One shaft carries each rotor of a toy quadcopter at 17,500 rpm and passes 0.25 N of lift to the body. Measured up from the underside of the lower bush, two oiled bronze bushes of 1.5 mm bore fill 0 to 2 and 4.6 to 6.6 mm. Just above them sits a plastic gear, 2 mm long with a 1.2 mm bore, which must stay on when the propeller is pulled off with 20 N. The propeller's hub rests on the gear at 8.7 and has a D-shaped bore 4.4 deep, 1.24 mm across, its flat 0.45 from the axis. From 11.2 up, two ribs in this bore, their crests on a 1.12 mm circle, grip the shaft and hold the propeller on. About 0.3 mm of end play is wanted. The shaft goes in from below before the gear goes on. We use 800,000 a year.

Lift needs a stop under the lower bush. At 800,000 a year a head formed from wire is cheaper than turning one, and it leaves no clip to fit. The steel is stainless 420, which hardens for the running surface and resists rust.

The head is 2.4 mm across and 0.6 thick. The journal is ground to 1.47 mm, 0.03 under the bush bore. It ends in a square shoulder, placed so that head and gear leave 0.3 mm of end play round the bushes.

Above the shoulder, a straight knurl 1.3 mm across and 1.8 long bites into the gear's 1.2 mm bore. The tip narrows to 1.2 mm, the size of the gear's bore, so that the gear is a press fit on the knurl alone. It has a ground flat 0.45 mm from the axis that drives the propeller, and a 0.2 mm chamfer that leads into the hub. The hub's two ribs grip the tip with 0.08 mm of interference. The whole shaft is 13.4 mm long.

The part in CadQuery (millimetres):

```python
"""Rotor shaft. Heights are the aircraft's: the underside of the lower bush is at z = 17.4."""

import cadquery as cq

GEAR_Z = 24.1
BUSH_BORE = 1.5
BUSH_PROUD = 0.1
JOURNAL_D = BUSH_BORE - 0.03
SHAFT_D, KNURL_L = 1.3, 1.8  # over the knurl in the gear
TIP_D, TIP_FLAT, TIP_CHAMFER, SHAFT_TOP_Z = 1.2, 0.45, 0.2, 30  # the propeller's D-shaped seat; TIP_FLAT: from the axis
SHAFT_HEAD_D, SHAFT_HEAD_H, END_PLAY = 2.4, 0.6, 0.3
WELL_Z = 23.9
SLEEVE_Z = 17.5


SHAFT_HEAD_Z = SLEEVE_Z - BUSH_PROUD - END_PLAY + GEAR_Z - WELL_Z - BUSH_PROUD  # the face that takes the lift


def shaft_profile(journal_d=JOURNAL_D, tip_d=TIP_D):
    """Radius and height, from the head's end to the tip."""
    bottom, head, journal, seat, tip = SHAFT_HEAD_Z - SHAFT_HEAD_H, SHAFT_HEAD_D / 2, journal_d / 2, SHAFT_D / 2, tip_d / 2
    end = TIP_D / 2 - TIP_CHAMFER
    return [(0, bottom), (head - 0.15, bottom), (head, bottom + 0.15), (head, SHAFT_HEAD_Z), (journal, SHAFT_HEAD_Z), (journal, GEAR_Z), (seat, GEAR_Z),
            (seat, GEAR_Z + KNURL_L - 0.1), (tip, GEAR_Z + KNURL_L), (tip, SHAFT_TOP_Z - tip + end), (end, SHAFT_TOP_Z), (0, SHAFT_TOP_Z)]


def make_rotor_shaft():
    """Headed and hardened. The gear is pressed over a straight knurl onto a square shoulder; a ground flat drives the propeller."""
    shaft = cq.Workplane("XZ").polyline(shaft_profile()).close().revolve(360, (0, 0), (0, 1))
    flat = cq.Workplane("XY", origin=(TIP_FLAT, 0, GEAR_Z + KNURL_L)).box(
        TIP_D - TIP_FLAT, 2 * TIP_D, SHAFT_TOP_Z - GEAR_Z - KNURL_L, centered=(False, True, False)
    )
    return shaft.cut(flat)


result = make_rotor_shaft()
```
